A crop vehicle's tyre must not run onto stiff stalks or catch them. Each wheel needs a guard that parts them ahead of the tyre and behind it, since the vehicle drives both ways.

Datum: tyre mid-plane, axle line, ground.
- Tyre: 560 mm diameter, 140 mm wide, axle 280 mm up.
- Mounting face: upright plate 105 mm outboard of the mid-plane, facing the tyre.
- M8 threads in it: 130 mm fore and aft of the axle at 392 mm height, and 55 mm fore and aft at 402 mm.
- A round hub flange, 160 mm in diameter on the axle line, stands 14 mm off that face.
- Load: 2.9 kN along the direction of travel, anywhere across the tyre's width, without lasting bend. A brief 4.4 kN may bend it.
- Soil, stones and wet plants. 80 a year.

The guard is one yoke of 8 mm plate. It bolts above the hub flange, spreads down fore and aft, and folds inward into two bars. The bars are 60 mm deep, 130 mm off the ground, and end 85 mm inboard of the mid-plane, 15 mm past the tyre. At rest they are at least 76 mm clear of the tread.

Each bar is folded into a nose, 190 mm wide and 80 mm long, whose flanks push the stalks aside at 45 degrees. A straight bar's flat face would stand square to the travel and press stalks down ahead of the tyre, which would then run over them. The nose spans the whole guard, from the bar's end to the yoke's outer face, so it leaves no ledge for a stalk to hang on. Its tip is round, with a radius of 32 mm, as the plate folds no tighter. At a friction of 0.3, a stalk that meets the middle 20 mm or so of the nose can still hang there and be pressed down. A run in the crop must show how often.

Each bar is a cantilever. At its tip, 2.9 kN × 186 mm / 640 mm³ gives 843 MPa where the first bend meets the yoke. Twist in the 56 mm wide yoke raises that to an estimated 960 MPa, to be tested. S355 would stay bent, so the plate is 450 HB wear steel, which yields near 1,200 MPa. At 2.9 kN the tip also springs towards the tyre by an estimated 66 mm, about 18 mm in the bar and its bends and 48 mm in the yoke, which leaves roughly 14 mm to the tread. The brief 4.4 kN at the tip would bend it, and could press it on the tyre.

The flanks also turn part of a push sideways. At a friction of 0.3, 2.9 kN along the travel against the outboard flank brings 2.9 kN × 0.7 / 1.3 = 1.6 kN towards the tyre's side, which is 27 mm from the yoke. By a rough sum, this takes the yoke to 1,100 MPa at the nearest screw, close to yield, so the test must load that flank too.

Such hard plate cracks in a tight fold, so the inner radius is 24 mm, three times the thickness. Laser cutting and four cold bends make it without a weld, which would soften the plate.

The part in OpenSCAD (millimetres):

```openscad
// Stalk guard.

$fn = 96;

ARM_X = 105;
STALK_T = 8;
STALK_BEND = 24;  // inner radius of the bends
STALK_SCREWS = [[-130, 392], [-55, 402], [55, 402], [130, 392]];
CLEAR_8 = 9;  // clearance hole for M8
eps = 0.01;

y = 345;
low = 130;
high = 190;
reach = -85;

tip = reach + STALK_T / sqrt(2);  // where a bar's inner face ends
nose = (ARM_X - STALK_T - tip) / 2;  // each bar is folded out to a nose and back, with both flanks at 45 degrees
flat_end = y - STALK_BEND * tan(45 / 2);  // where the yoke's flat ends and the bend to a bar begins

half = [
    [85, 372],
    [y - STALK_BEND - 24, low],
    [flat_end, low],
    [flat_end, high],
    [y - STALK_BEND - 2, high],
    [130, 428]
];

function reversed(points) = [for (i = [len(points) - 1 : -1 : 0]) points[i]];

function arc(centre, r, from, to) =
    let (steps = ceil((to - from) * $fn / 360))
    [for (i = [0 : steps])
        let (a = from + (to - from) * i / steps)
        centre + r * [cos(a), sin(a)]];

// One face of a bar, seen from above; r is its radius in the bends.
function bar_face(r) = concat(
    [[ARM_X - STALK_T - STALK_BEND + r, flat_end - eps]],
    arc([ARM_X - STALK_T - STALK_BEND, flat_end], r, 0, 45),
    arc([tip + nose, y + nose - STALK_BEND * sqrt(2)], r, 45, 135),
    [[tip, y] + (r - STALK_BEND) * [cos(135), sin(135)]]
);

module yoke() {
    translate([ARM_X - STALK_T, 0, 0])
        rotate([90, 0, 90])
            linear_extrude(STALK_T)
                difference() {
                    polygon(concat(half, [for (p = reversed(half)) [-p[0], p[1]]]));
                    for (p = STALK_SCREWS)
                        translate(p) circle(d = CLEAR_8);
                }
}

module bar() {
    translate([0, 0, low])
        linear_extrude(high - low)
            polygon(concat(
                bar_face(STALK_BEND),
                reversed(bar_face(STALK_BEND + STALK_T))
            ));
}

union() {
    yoke();
    bar();
    mirror([0, 1, 0]) bar();
}
```
